Hollow motor shaft of a robot joint: 0.9 N m, 3,030 rpm, 170 N of thrust from the gear. z = 0 is the front bearing's front face.

- Front lip seal for 14 mm: z = −33 to −30.
- Gear cam, bore 14 H7: −28.9 to −20, put on from the front.
- Second lip seal, for 15 mm: −5.5 to −2.5.
- Ball bearings 15 × 24 × 5: 0 to 5, put on from the front, and 38.35 to 43.35.
- Magnet rotor, bore 33, glued: 13.85 to 33.85.
- Two brake rings between 44.8 and 49.1, driven by the shaft, bore 15 with flats 14.14 apart. A 15 × 1 circlip above them starts at 50.75.
- Small bearing, 12 mm outside, within the shaft: 47.15 to 50.65.
- Encoder hub, bore 15, stopping on a shim at 55.15.
- A slowly turning tube, 9 mm across, runs right through.

Bearings, seals, rotor and brake all need one common axis, so the shaft is one piece. It is turned from 42CrMo4, milled, hardened for the seal lips and ground.

The order of fitting sets the diameters. The seal tracks are 13.94 and 14.94 mm, just under the bores of cam and front bearing, which pass over them freely. A 0.4 mm taper then leads each onto its press seat, 14.03 and 15.008 mm.

The rotor seat is 32.96 mm, which leaves 0.02 a side for glue, with a 1 mm collar as its stop. Shoulders of 17.5 mm locate both bearings.

Two flats 14 mm apart drive the brake rings and run on to the end, where the encoder hub can be locked on one.

The bore is 11 mm, 1 mm clear of the tube, and opens to a 12 mm seat 8 deep. The thinnest wall, 1 mm at the flats, lies beyond the rear bearing, where the brake is the main load.

CAD program (CadQuery, mm):

```python
"""Large motor shaft. Here z = 0 is the joint's origin, 27.85 above the front bearing's front face. Two flats above the rear bearing drive the brake's friction rings and the encoder's hub. A taper leads from each seal's track to the press seat behind it."""

import cadquery as cq

LEAD_IN = 0.4
GLUE_GAP = 0.02
FLANGE_WEB = 4
FLANGE_PILOT = 1.5
BEARING_BORE = 15
BEARING_W = 5
BEARING_SHOULDER_D = 17.5
SEAL_STOP = 1
CAM_SEAT_D = 14
CAM_PRESS = 0.015
JOURNAL_PRESS = 0.004
NOSE_SEAL_W = 3
TRACK_RELIEF = 0.03  # a side: the lips' tracks are h11 to DIN 3760, so that cam and front bearing pass over them freely
NOSE_TRACK_D, SHAFT_TRACK_D = CAM_SEAT_D - 2 * TRACK_RELIEF, BEARING_BORE - 2 * TRACK_RELIEF
SHAFT_BORE, SHAFT_FLAT, SHAFT_FLAT_ANGLES = 11, 7, (90, 270)
TUBE_BEARING_D = 12
TUBE_BEARING_DEPTH = 8
SHIELD = 5
SHIELD_HUB = 1.5
REAR_BEARING = 2.5  # its underside lies this far below the deck
BRAKE_SPACER = 1.5
BRAKE_SHIM = 0.5
BEARING_WAVE, BRAKE_WAVE = 1.5, 1.2  # working heights of the stacks of wave washers
FRICTION_RING = 1.5
STAR = 1.2
CIRCLIP, CIRCLIP_GROOVE_D, CIRCLIP_GROOVE = 1, 14.3, 1.1  # DIN 471 15 x 1
ENCODER_T = 1
ENCODER_CHIP = 0.9
ENCODER_AIR = 0.3
ENCODER_GAP = ENCODER_CHIP + ENCODER_AIR
ENCODER_SHIM = 0.5
HUB_PLAY = 0.01
BOARD_POST = 12
STAR_RISE = BEARING_W - REAR_BEARING + BRAKE_SPACER + FRICTION_RING
FLAT_RISE = STAR_RISE - FRICTION_RING - 0.5
CIRCLIP_RISE = STAR_RISE + STAR + FRICTION_RING + BRAKE_SHIM + BRAKE_WAVE
BOARD_RISE = SHIELD + BOARD_POST


class JointSize:
    """One of three joint sizes. Its origin is where the joint's axis (z, toward the cap) meets the side port's axis (x)."""

    def __init__(self, out, spline, ring, brim, rotor_bore, stack, winding, deck):
        self.out, self.spline, self.ring, self.brim = out, spline, ring, brim
        self.rotor_bore, self.stack, self.winding, self.deck = rotor_bore, stack, winding, deck
        self.place_gear()
        self.washer_seat = self.bulkhead + SEAL_STOP
        self.bearing_seat = self.washer_seat + BEARING_WAVE
        self.bearing_top = self.bearing_seat + BEARING_W
        self.stack_top = self.deck - SHIELD_HUB - 1 - self.winding
        self.stack_seat = self.stack_top - self.stack
        self.board_z = self.deck + BOARD_RISE
        self.nose_track_end = self.nose_seal + NOSE_SEAL_W + 0.5
        self.shaft_top = self.board_z - ENCODER_GAP - ENCODER_T - ENCODER_SHIM
        self.tube_bearing = self.shaft_top - TUBE_BEARING_DEPTH


class HatJoint(JointSize):
    """Its gear is a unit with its own bearing: the hat's 200 teeth are held, the spline's 202 turn."""

    def place_gear(self):
        self.spline_face = FLANGE_WEB - FLANGE_PILOT - self.out
        self.ring_face = self.spline_face + self.spline + 0.5
        self.cam_stop = self.spline_face + self.spline + 3
        self.bulkhead = self.ring_face + self.ring + self.brim
        self.nose_seal = self.spline_face - NOSE_SEAL_W - 0.5


LARGE = HatJoint(out=59.85, spline=6.5, ring=17, brim=3, rotor_bore=33, stack=20, winding=4.5, deck=13)

j = LARGE

cam, journal, shoulder = CAM_SEAT_D / 2 + CAM_PRESS, BEARING_BORE / 2 + JOURNAL_PRESS, BEARING_SHOULDER_D / 2
rotor, hub, seat = j.rotor_bore / 2 - GLUE_GAP, BEARING_BORE / 2 - HUB_PLAY, TUBE_BEARING_D / 2 - JOURNAL_PRESS
nose_track, track = NOSE_TRACK_D / 2, SHAFT_TRACK_D / 2
nose, rear = j.nose_seal + 0.5, j.deck - REAR_BEARING
groove, top = j.deck + CIRCLIP_RISE + CIRCLIP, j.shaft_top

shaft = (
    cq.Workplane("XZ")
    .polyline([
        (SHAFT_BORE / 2, nose), (nose_track - LEAD_IN, nose), (nose_track, nose + LEAD_IN),
        (nose_track, j.nose_track_end), (cam, j.nose_track_end + LEAD_IN), (cam, j.cam_stop),
        (track - 0.2, j.cam_stop), (track, j.cam_stop + 0.2), (track, j.washer_seat),
        (journal, j.washer_seat + LEAD_IN), (journal, j.bearing_top),
        (shoulder, j.bearing_top), (shoulder, j.stack_seat - 1),
        (rotor + 1, j.stack_seat - 1), (rotor + 1, j.stack_seat), (rotor, j.stack_seat),
        (rotor, j.stack_top - 0.2), (rotor - 0.2, j.stack_top), (shoulder, j.stack_top), (shoulder, rear),
        (journal, rear), (journal, groove - 0.5), (hub, groove - 0.5),
        (hub, top - 0.3), (hub - 0.3, top), (seat + 0.3, top), (seat, top - 0.3),
        (seat, j.tube_bearing), (SHAFT_BORE / 2, j.tube_bearing),
    ])
    .close()
    .revolve(360, (0, 0), (0, 1))
)
circlip_groove = (
    cq.Workplane("XY", origin=(0, 0, groove - CIRCLIP_GROOVE))
    .circle((BEARING_BORE + 1) / 2)
    .circle(CIRCLIP_GROOVE_D / 2)
    .extrude(CIRCLIP_GROOVE)
)
flats = (
    cq.Workplane("XY", origin=(0, 0, j.deck + FLAT_RISE))
    .polarArray(SHAFT_FLAT + 1, SHAFT_FLAT_ANGLES[0], 360, len(SHAFT_FLAT_ANGLES))
    .rect(2, BEARING_BORE)
    .extrude(BOARD_RISE)
)

result = shaft.cut(circlip_groove).cut(flats)
```
